- This rod keeps a camera head level while the hollow arm under it swings through 90°. It runs inside the arm, between two equal cranks.
- Ends: a spherical bearing at each, 14 mm outside diameter with an outer ring 4 mm wide, centres 305 mm apart. The bearings must sit without play, since any play lets the head nod.
- Load: 2.1 kN, push or pull, when someone leans on the head.
- Room: 10 mm all round the line between the centres, in the plane of swing. Across that plane, guides stand 3 mm either side of the middle at mid-length.
- Rain can get into the arm; nobody greases it.
- 100 a year.

A flat bar suits a slot only 6 mm wide. It is laser cut from 5 mm stainless 304, which leaves 0.5 mm to each guide and needs no coating where water lies.

Buckling is the first check. The shank is 16 mm wide, so its weak-way stiffness is 16 x 5³/12 = 167 mm⁴. As a free strut 305 long it holds π² x 193,000 x 167/305² = 3.4 kN, against 2.1, even before it touches the guides.

The eyes are 19 mm across, the most that sensibly fits in 10 mm of room. Beside the bore 5 x 5 = 25 mm² is left, so 2.1 kN gives 84 MPa, well under the steel's yield of about 205.

Both eyes are drilled and reamed in one jig, which fixes their distance. They are drawn at 13.99 mm, 0.01 under the bearing, and reamed to N6, which is 13.980 to 13.991. The bearing's ring is 13.992 to 14.000, so even the smallest is pressed in and cannot shift. The more usual M7 goes up to 14.000, and could leave a ring 0.008 loose. Fillets of 10 mm lead the shank into the eyes.

The model, in FreeCAD:

```python
"""Levelling rod."""

import math

import FreeCAD as App
import Part
from FreeCAD import Vector

Z = Vector(0, 0, 1)
GRIP = 0.01  # by which the eyes are smaller than the bearing's outer ring; reamed to N6
LINK_LENGTH = 305
ROD = 5
ROD_WIDTH = 16
ROD_EYE = 19
JOINT_D = 14
FILLET = 10


def arc(x, y, radius, start, end):
    return Part.ArcOfCircle(Part.Circle(Vector(x, y, 0), Z, radius), start, end).toShape()


eyes = [Vector(0, 0, 0), Vector(LINK_LENGTH, 0, 0)]

# centres of the fillets between the eyes and the straight sides
side = ROD_WIDTH / 2
fy = side + FILLET
fx = math.sqrt((ROD_EYE / 2 + FILLET) ** 2 - fy ** 2)
far = LINK_LENGTH - fx
a = math.atan2(fy, fx)

profile = Part.Wire([
    arc(0, 0, ROD_EYE / 2, a, 2 * math.pi - a),
    arc(fx, -fy, FILLET, math.pi / 2, math.pi - a),
    Part.LineSegment(Vector(fx, -side, 0), Vector(far, -side, 0)).toShape(),
    arc(far, -fy, FILLET, a, math.pi / 2),
    arc(LINK_LENGTH, 0, ROD_EYE / 2, a - math.pi, math.pi - a),
    arc(far, fy, FILLET, 3 * math.pi / 2, 2 * math.pi - a),
    Part.LineSegment(Vector(far, side, 0), Vector(fx, side, 0)).toShape(),
    arc(fx, fy, FILLET, math.pi + a, 3 * math.pi / 2),
])
rod = Part.Face(profile).extrude(Z * ROD)
for p in eyes:
    rod = rod.cut(Part.makeCylinder((JOINT_D - GRIP) / 2, ROD, p, Z))

result = rod
Part.show(result)
```
